Behind a pool robot's lid, a domed cover closes the pump bay, in sun and chlorinated water. Places are (x, y, z) in mm from one datum. It stands on a deck at z 180, 296 wide with its rear edge at y 162, and continues the lid, which ends at y 46 with its crown at z 214. Screws of 3.5 mm rise from towers ending at z 191, at (±76, 57), (±100, 126), (−44, 138). A flush hatch, 112x70x2.5 with a 66 mm grille, lies at (0, 90); it has a tab on +x and a quarter-turn fastener at (−45, 90), whose wings bear 5 mm under the top. A cable clamp, 43x24x4 with screws 33 apart, pulls up with 135 N at (−74, 140), where a 21 mm plug must pass. Hinge pins, 4x30, lie in open saddles at (±119, 86, 188); their 22 mm arms pass the front wall. Floats 24 high stand at (±69, 91). Yearly need: 30,000.

I mould it in ASA as a 2.5 mm shell, opening straight up and down, so everything inside hangs as ribs and bosses from the roof.

The hatch sits in a recess 2.5 mm deep on a ledge about 6 mm wide, which narrows to 2 mm beside the grille. The ledge is also 2.5 mm thick, which puts its underside at the 5 mm where the wings bear. A 0.3 mm ridge there gives the fastener its click.

The clamp lies in its own recess at z 194. Two bosses under it take the screws, about 68 N each, with 9 mm of screw in the plastic. A tube of 22 mm bore runs from the recess down to the deck and lets the plug through.

Forks reach down and close the hinge pins' saddles, so the pins need no fixing of their own. Notches in the front wall let the arms through, and their upper edges stop the open lid. A lip runs under the lid's rear edge. One rib over each float holds it down, and two slots in the roof let air out as the robot sinks.

The model, in build123d:

```python
"""Pump cover."""

import math
from functools import cache
from build123d import *

WALL = 2.5
DRAFT = 0.6
SLOPE = math.tan(math.radians(DRAFT))
SHUT_OFF = 4  # on the edges of windows, and wherever the halves of a mould shut on each other along the pull
SHUT_SLOPE = math.tan(math.radians(SHUT_OFF))
BOSS_D = 7.5
PILOT_D = 2.8
DECK_Z, DECK_HALF, DECK_FRONT, DECK_REAR = 180, 148, -134, 162
DECK_CORNERS, DECK_BOW = (33, 45), 850
DOME_H, CROWN_HALF, CROWN_FRONT, CROWN_REAR = 34, 62, 41, 131
TOP_Z = DECK_Z + DOME_H
LIP_Y = 42
HOOD_FRONT = 48
HOOD_SCREWS = [(-76, 57), (76, 57), (-100, 126), (100, 126), (-44, 138)]
HOOD_BOSS_Z = 191
FLOAT_AT, FLOAT_SIZE = (69, 91), (58, 50, 24)
ENTRY_AT, ENTRY_Z, ENTRY_D = (-74, 140), 194, 22  # the cable's entry, through which its plug passes
CLAMP_SIZE = (43, 24, 4)
CLAMP_SCREW_X = 16.5
VENT_SIZE = (10, 3.5)
HOOD_VENTS = ((20, 134),)
PUMP_Y = 90
GRILLE_R = 31
DETENT = 0.3
WING_R = 8.6
WING_W = 4.8
HATCH_HALF = 56
HATCH_LONG = 70
HATCH_CORNER = 9
KNOB_X = -45
HINGE_Y = 86
HINGE_Z = 188
ARM_X = 119
ARM_W = 22
ARM_IN = 43
ARM_HUB_R = 5.5
HINGE_PIN = (4, 30)
ARCH_FLANGE_HALF = 106


def cos(degrees):
    return math.cos(math.radians(degrees))


def sin(degrees):
    return math.sin(math.radians(degrees))


def outline(half, front, rear, corners, bow=None, z=0):
    """A plan with round corners (front, rear); bow is the radius of a bowed front."""
    r, back = corners if isinstance(corners, tuple) else (corners, corners)
    turn = math.degrees(math.asin((half - r) / (bow - r))) if bow else 0
    centre = front + bow - (bow - r) * cos(turn) if bow else front + r
    nose = Vector(half - r + r * sin(turn), centre - r * cos(turn), z)
    bend = Vector(half - r + r * sin(45), centre - r * cos(45), z)
    heel = Vector(half - back + back * sin(45), rear - back + back * cos(45), z)
    side, flank, tail = Vector(half, centre, z), Vector(half, rear - back, z), Vector(half - back, rear, z)
    left = lambda *points: [Vector(-p.X, p.Y, p.Z) for p in points]
    arc, line = Edge.make_three_point_arc, Edge.make_line
    first = arc(*left(nose), (0, front, z), nose) if bow else line(*left(nose), nose)
    return Face(Wire([first, arc(nose, bend, side), line(side, flank), arc(flank, heel, tail), line(tail, *left(tail)),
                      arc(*left(tail, heel, flank)), line(*left(flank, side)), arc(*left(side, bend, nose))]))


def pad(x, y, long, wide, corner, z=0):
    """A rounded rectangle about x, y."""
    return outline(long / 2, y - wide / 2, y + wide / 2, corner, z=z).translate((x, 0, 0))


def polygon(points, plane=Plane.XY):
    """A face that looks along the plane's normal."""
    clockwise = sum((b[0] - a[0]) * (b[1] + a[1]) for a, b in zip(points, [*points[1:], points[0]])) > 0
    return Face(Wire.make_polygon([plane.from_local_coords(p) for p in (points[::-1] if clockwise else points)]))


def stadium(long, wide, x=0, y=0, z=0):
    with BuildSketch() as sketch:
        SlotOverall(long, wide)
    return sketch.face().translate((x, y, z))


def prism(face, height, draft=DRAFT):
    """A level face raised (or sunk, if height is negative); it narrows toward its far end."""
    face = face if face.normal_at().Z * height > 0 else -face
    return Solid.extrude_taper(face, (0, 0, height), draft) if draft else Solid.extrude(face, (0, 0, height))


def block(x0, x1, y0, y1, z0, z1, draft=DRAFT):
    """A rib or pocket from its root at z0 to its tip at z1."""
    return prism(polygon([(x0, y0), (x1, y0), (x1, y1), (x0, y1)], Plane.XY.offset(z0)), z1 - z0, draft)


def rib(x0, x1, y0, y1, z0, z1):
    """The same, with its sizes at the tip."""
    grow = abs(z1 - z0) * SLOPE
    return block(min(x0, x1) - grow, max(x0, x1) + grow, min(y0, y1) - grow, max(y0, y1) + grow, z0, z1)


def window(x0, x1, y0, y1, z0, z1):
    """A notch from an edge at z0, with its sizes at its top, z1; its sides lean, so that the mould shuts on them."""
    grow = (z1 - z0) * SHUT_SLOPE
    return block(x0 - grow, x1 + grow, y0 - grow, y1 + grow, z0, z1, SHUT_OFF)


def cone(x, y, z0, z1, d0, d1):
    plane = Plane((x, y, z0), x_dir=(1, 0, 0), z_dir=(0, 0, z1 - z0))
    return Solid.make_cylinder(d0 / 2, abs(z1 - z0), plane) if d0 == d1 else Solid.make_cone(d0 / 2, d1 / 2, abs(z1 - z0), plane)


def post(x, y, z0, z1, d):
    """A boss, or the core pin of a bore, from its root at z0 to its tip at z1, where it is d across."""
    return cone(x, y, z0, z1, d + 2 * SLOPE * abs(z1 - z0), d)


def hole(x, y, z0, z1, d):
    return cone(x, y, z0, z1, d, d)


def pilot(x, y, mouth, floor, d):
    """The core hole of a tapping screw, with its lead-in."""
    way, wide = math.copysign(0.5, floor - mouth), d + 0.1
    return cone(x, y, mouth, floor, wide, wide - 2 * SLOPE * abs(floor - mouth)) + cone(x, y, mouth, mouth + way, d + 1, d)


def across(solid, y, z, side=1):
    """A feature drawn along z, laid along x on the right or left side."""
    return Plane((0, y, z), x_dir=(0, 1, 0), z_dir=(side, 0, 0)).location * solid


def saddle(d, x0, x1, y, z):
    """A slot along x for a pin of d, open upward."""
    return across(Solid.extrude(stadium(d + 12, d, 6, 0, x0).rotate(Axis.Z, 90), (0, 0, x1 - x0)), y, z)


def both(*solids):
    """Features of the right side, and their mirror images."""
    return [*solids, *(s.mirror(Plane.YZ) for s in solids)]


def vents(places, z0, z1):
    """Slots for air at these places and their mirror images."""
    return both(*[prism(stadium(*VENT_SIZE, x, y, z0), z1 - z0, 0) for x, y in places])


@cache
def dome(depth=0.0):
    """Lid and pump cover as one solid, depth under their outer face; a room reaches under the deck's top."""
    sections = []
    for k in range(11):
        angle = 7 + 7.5 * k
        rise, run = (sin(angle) - sin(7)) / (sin(82) - sin(7)), (cos(7) - cos(angle)) / (cos(7) - cos(82))
        nose = run ** 0.78
        mix = lambda a, b, share=run: a + (b - a) * share
        sections.append(outline(mix(DECK_HALF - depth, CROWN_HALF), mix(DECK_FRONT + 1.4 * depth, CROWN_FRONT, nose), mix(DECK_REAR - depth, CROWN_REAR),
                                (mix(DECK_CORNERS[0] - depth, 34, nose) + 22 * sin(180 * nose), mix(DECK_CORNERS[1] - depth, 18)), mix(DECK_BOW, 400, nose),
                                mix(DECK_Z - 0.3 * depth, TOP_Z - depth, rise)).outer_wire())
    return Solid.make_loft(sections)


def behind(y, z=DECK_Z - 2):
    """All of the dome behind a drafted face at y."""
    return block(-170, 170, y, 190, z, TOP_Z + 6)


LUG_X = [ARM_X + s * (ARM_W / 2 + 2.4) for s in (-1, 1)]  # the lugs that carry the hinge pins
FORK_TIP = HINGE_Z - 1  # the pins lie in saddles of these lugs, and in forks of the pump cover


def pin_saddle():
    return saddle(HINGE_PIN[0] + 0.2, LUG_X[0] - 3, LUG_X[1] + 3, HINGE_Y, HINGE_Z)


def hatch_plan(grow, z):
    return pad(0, PUMP_Y, 2 * (HATCH_HALF + grow), HATCH_LONG + 2 * grow, HATCH_CORNER + grow, z)


HATCH_SEAT = TOP_Z - WALL
LEVER_Z = HINGE_Z + ARM_HUB_R + SLOPE * (HINGE_Y - HOOD_FRONT) * ARM_IN / (ARM_IN + 3)  # the open lid's arms bear on the pump cover at this height


def hood_room(depth):
    """The pump cover as a solid, depth under its outer face, with the lip that lies under the lid's edge."""
    return (dome(depth) & behind(HOOD_FRONT + depth)) + (dome(depth + 3) & behind(LIP_Y + depth) & block(-ARCH_FLANGE_HALF + depth, ARCH_FLANGE_HALF - depth, 0, 70, DECK_Z - 2, TOP_Z))


def arm_notches():
    return both(window(ARM_X - ARM_W / 2 - 0.6, ARM_X + ARM_W / 2 + 0.6, HOOD_FRONT, HOOD_FRONT + 8, DECK_Z - 1, LEVER_Z))


def tab_notch():
    """Room in the ledge for the hatch's tab"""
    return block(HATCH_HALF - 7, HATCH_HALF + 6, PUMP_Y - 10.4, PUMP_Y + 10.4, HATCH_SEAT - WALL - 1, HATCH_SEAT)


def entry_recess(grow, z):
    """The recess for the cable clamp from z upward, grown outward"""
    plan = stadium(CLAMP_SIZE[0] + 1.2 + 2 * grow, CLAMP_SIZE[1] + 1.2 + 2 * grow, *ENTRY_AT, TOP_Z + 1)
    return prism(plan, z - TOP_Z - 1)


def detent_ridge(r0, r1, z):
    """A ridge under a face at z, beside the wing that points along +x; the wing rides over it when the fastener turns."""
    y = WING_W / 2 - 1.4
    return Solid.extrude(polygon([(y, z + 0.5), (y, z), (y + 0.7, z - DETENT), (y + 1.3, z - DETENT), (y + 2.3, z), (y + 2.3, z + 0.5)], Plane.YZ.offset(r0)), (r1 - r0, 0, 0))


CLAMP_SCREWS = [(ENTRY_AT[0] + x, ENTRY_AT[1]) for x in (-CLAMP_SCREW_X, CLAMP_SCREW_X)]


@cache
def make_pump_cover():
    with BuildPart() as inside:
        add([post(x, y, TOP_Z, HOOD_BOSS_Z, BOSS_D - 0.5) for x, y in HOOD_SCREWS])
        add(both(*[rib(x - 1.2, x + 1.2, HINGE_Y - 6, HINGE_Y + 6, TOP_Z, FORK_TIP) for x in LUG_X]))  # forks of the hinge pins
        add(both(pin_saddle().mirror(Plane.XY.offset(HINGE_Z))), mode=Mode.SUBTRACT)
        add(both(rib(FLOAT_AT[0] - 0.8, FLOAT_AT[0] + 0.8, FLOAT_AT[1] - 18, FLOAT_AT[1] + 18, TOP_Z, DECK_Z + FLOAT_SIZE[2])))
        add(prism(hatch_plan(2.8, TOP_Z), HATCH_SEAT - WALL - TOP_Z))
        add([entry_recess(2, ENTRY_Z - WALL), *(post(x, y, ENTRY_Z - 1, DECK_Z + 2, BOSS_D) for x, y in CLAMP_SCREWS)])
        add(dome(WALL / 2), mode=Mode.INTERSECT)
    with BuildPart() as cover:
        add(hood_room(0))
        add(block(-170, 170, 0, 190, DECK_Z - 5, DECK_Z, 0), mode=Mode.SUBTRACT)
        add(hood_room(WALL), mode=Mode.SUBTRACT)
        add([inside.part, post(*ENTRY_AT, ENTRY_Z - 1, DECK_Z, ENTRY_D + 4.6)])  # the entry's tube stands on the deck
        add(prism(hatch_plan(0.4, TOP_Z + 1), HATCH_SEAT - TOP_Z - 1, 0), mode=Mode.SUBTRACT)
        add([prism(pad(0, PUMP_Y, 100, 58, 6, TOP_Z), -8, 0), hole(0, PUMP_Y, TOP_Z - 8, TOP_Z, 2 * GRILLE_R + 5.2)], mode=Mode.SUBTRACT)
        add(prism(pad(-HATCH_HALF - 0.5, PUMP_Y - 20, 3.4, 7, 1.5, TOP_Z + 1), -3, 0), mode=Mode.SUBTRACT)  # to prise the hatch up
        add([tab_notch(), *arm_notches()], mode=Mode.SUBTRACT)
        add(prism(polygon([(-47, HOOD_FRONT - 0.3), (-41, LIP_Y + 1.5), (41, LIP_Y + 1.5), (47, HOOD_FRONT - 0.3)], Plane.XY.offset(TOP_Z)), -3.9, 0), mode=Mode.SUBTRACT)  # recess in the lip
        add([entry_recess(0, ENTRY_Z), post(*ENTRY_AT, DECK_Z - 1, ENTRY_Z + 1, ENTRY_D), *vents(HOOD_VENTS, HATCH_SEAT - WALL, TOP_Z + 1)], mode=Mode.SUBTRACT)
        add([pilot(x, y, ENTRY_Z, DECK_Z + 3.5, PILOT_D) for x, y in CLAMP_SCREWS], mode=Mode.SUBTRACT)
        add(Pos(KNOB_X, PUMP_Y) * detent_ridge(5.4, WING_R, HATCH_SEAT - WALL).rotate(Axis.Z, 180))
        add([pilot(x, y, HOOD_BOSS_Z, TOP_Z, PILOT_D) & dome(WALL - 0.3) for x, y in HOOD_SCREWS], mode=Mode.SUBTRACT)
    return cover.part


result = make_pump_cover()
```
